An upright motor drives a worm in the gearbox below it. Design the support between them; heights are from the gearbox's top face, on the worm's axis.

The motor is an IEC 90 B14: spigot 95 × 3 mm, four M8 threads on a 115 mm circle at 45°, 15 kg. Its face must stand at 59 mm, and its shaft goes down into the hollow worm. The worm's bearing, 80 mm across, stands out of the gearbox by 4 mm; your part centres on it and holds its outer ring down against 3.4 kN, and 7.5 kN in a jam. A circlip above it, 50 mm across, reaches 6 mm. The worm has a 38 mm seal land from 11 to 52 mm, for a 38 × 52 × 7 seal. The gearbox offers four M8 threads at x ±16, y ±55. Oil must stay below the seal and not creep out at the joint. Torque 12 N m, 27 in a jam. 150 a year.

Everything here is concentric, so I want it turned, but flanges joined by a narrow waist would waste much bar. Grey iron, sand-cast over a core and turned in two chuckings, gives the shape and the alignment.

The foot is 12 mm thick, the motor flange 12 mm thick and 140 mm across. Between them 35 mm stay open round an 82 mm waist. An M8 × 25 bolt with its head is 30 mm long, so it can be put in from the side at both flanges. The holes are 9 mm.

From below, a recess for an O-ring comes first, then an 80.06 mm bore, 4 mm deep, that centres the part on the bearing. Its ledge presses on the outer ring; 7.5 kN in a jam is 1.9 kN for each of the four screws, and an M8 of class 8.8 is tightened to about 16 kN. A 70 mm relief to 8 mm clears the circlip.

The seal sits from 13 to 20 mm, pressed in from above. The top has a 95 mm recess, 3.5 mm deep, for the motor's spigot.

The model, in FreeCAD:

```python
"""Motor lantern. Centred on the worm's bearing, whose outer ring it holds down."""

import math
import FreeCAD as App
import Part
from FreeCAD import Vector

BACK = 320
BOX_TOP = 1557
WORM_BEARING_Z = 1563
MOTOR_Z = 1636
WORM_SEAL = (38, 52, 7)
LID_TOP = BOX_TOP + 20
LANTERN_SCREWS = [(x, y) for x in (-16, 16) for y in (-55, 55)]
LANTERN_FOOT, LANTERN_T, LANTERN_R, LANTERN_RING = (47, 66), 12, (30, 41), (80, 2)
PX = Vector(1, 0, 0)
PZ = Vector(0, 0, 1)
NZ = Vector(0, 0, -1)
TIGHT = 0.02  # off a bore that a pin, bush or bearing is pressed into
RUNNING = 0.06  # off the diameter of a shaft that turns or slides
CAST_STOCK = 3


def polar(r, angle):
    return r * math.cos(math.radians(angle)), r * math.sin(math.radians(angle))


def outline(points):
    """A face in XY through (u, v) or (u, v, corner radius)."""
    corners = [Vector(p[0], p[1], 0) for p in points]
    rounds = []
    for i, p in enumerate(points):
        corner = corners[i]
        if len(p) == 2:
            rounds.append([corner])
            continue
        r = p[2]
        back = (corners[i - 1] - corner).normalize()
        ahead = (corners[(i + 1) % len(corners)] - corner).normalize()
        half = back.getAngle(ahead) / 2
        inward = (back + ahead).normalize()
        t = r / math.tan(half)
        rounds.append([corner + back * t, corner + inward * (r / math.sin(half) - r), corner + ahead * t])
    edges = []
    for here, after in zip(rounds, rounds[1:] + rounds[:1]):
        if len(here) == 3:
            edges.append(Part.Arc(*here).toShape())
        edges.append(Part.LineSegment(here[-1], after[0]).toShape())
    return Part.Face(Part.Wire(edges))


def round_plan(d):
    return Part.Face(Part.Wire(Part.Circle(Vector(0, 0, 0), PZ, d / 2).toShape()))


def storey(plan, z0, z1, swell):
    """A plan between two levels, on a casting that is drawn along y; swell lists what the draft adds to both at each y."""
    lump = plan.translated(PZ * (z0 - 5)).extrude(PZ * (z1 - z0 + 10))
    side = outline([(y, z0 - more) for y, more in swell] + [(y, z1 + more) for y, more in swell[::-1]])
    side = side.rotated(Vector(0, 0, 0), Vector(1, 1, 1), 120)  # XY to YZ
    return lump.common(side.translated(PX * -BACK).extrude(PX * (2 * BACK)))


def turned(points):
    """An outline in (radius, z), revolved about z."""
    return outline(points).rotated(Vector(0, 0, 0), PX, 90).revolve(Vector(0, 0, 0), PZ, 360)


MOTOR_BOLTS = 115  # bolt circle M, four holes at 45 degrees
WORM_BEARING_OD = 80  # outside diameter
WORM_BEARING_B = 18  # width
WORM_BEARING_RELIEF = 70
LANTERN_H, LANTERN_RECESS, WORM_SEAL_Z = MOTOR_Z - LID_TOP, WORM_BEARING_Z + WORM_BEARING_B - LID_TOP, 20
LANTERN_WAIST = (LANTERN_T, LANTERN_H - LANTERN_T)
BELL_D, BELL_RECESS = 140, [(47.5, LANTERN_H), (47.5, LANTERN_H - 3.5)]  # IEC 90 B14 bell
BELL_BOLTS = [polar(MOTOR_BOLTS / 2, 45 + 90 * k) for k in range(4)]
LANTERN_STEPS = [(LANTERN_RING[0] + 2.8 * LANTERN_RING[1], 0.75 * LANTERN_RING[1]), (WORM_BEARING_OD + RUNNING, LANTERN_RECESS), (WORM_BEARING_RELIEF, LANTERN_RECESS + 4),
                 (44, WORM_SEAL_Z + 2)]  # diameter and depth: O-ring, bearing, circlip, shoulder
LANTERN_SEAL_SEAT = (WORM_SEAL[1] - 2 * TIGHT, (WORM_SEAL_Z - WORM_SEAL[2], WORM_SEAL_Z + 1))


def lantern_pattern():
    """Parted through its axis."""
    (u, v), swell, (low, high) = LANTERN_FOOT, [(-75, 0), (0, 1.5), (75, 0)], LANTERN_WAIST
    plan = outline([(-u, -v, 14), (u, -v, 14), (u + 1.5, 0), (u, v, 14), (-u, v, 14), (-u - 1.5, 0)])
    foot = storey(plan, -CAST_STOCK, low + 2, swell)
    bell = storey(round_plan(BELL_D + 2 * CAST_STOCK), high - 2, LANTERN_H + CAST_STOCK, swell)
    waist = turned([(0, low + 2), (LANTERN_R[1] + 6, low + 2), (LANTERN_R[1], low + 3, 4), (LANTERN_R[1], high - 3, 4), (LANTERN_R[1] + 6, high - 2), (0, high - 2)])
    return foot.fuse(bell).fuse(waist).removeSplitter()


def lantern_core():
    neck = LANTERN_STEPS[3][0] / 2 - CAST_STOCK
    return turned([(0, -46), (neck, -35), (neck, WORM_SEAL_Z), (LANTERN_R[0], WORM_SEAL_Z, 3), (LANTERN_R[0], LANTERN_H + 30), (0, LANTERN_H + 48)])


(low, high), collar = LANTERN_WAIST, LANTERN_R[1] + 5
lantern = lantern_pattern().cut(lantern_core())
lantern = lantern.common(turned([(0, 0), (BELL_D, 0), (BELL_D, low), (collar, low), (collar, high), (BELL_D / 2, high), (BELL_D / 2, LANTERN_H), *BELL_RECESS, (0, BELL_RECESS[-1][1])]))

for d, deep in LANTERN_STEPS:
    lantern = lantern.cut(Part.makeCylinder(d / 2, deep))
seat_d, (seat_low, seat_high) = LANTERN_SEAL_SEAT
lantern = lantern.cut(Part.makeCylinder(seat_d / 2, seat_high - seat_low, Vector(0, 0, seat_low)))
for x, y in LANTERN_SCREWS:
    lantern = lantern.cut(Part.makeCylinder(9 / 2, LANTERN_T, Vector(x, y, 0)))
for x, y in BELL_BOLTS:
    lantern = lantern.cut(Part.makeCylinder(9 / 2, LANTERN_T, Vector(x, y, LANTERN_H), NZ))

result = lantern.removeSplitter()
Part.show(result)
```
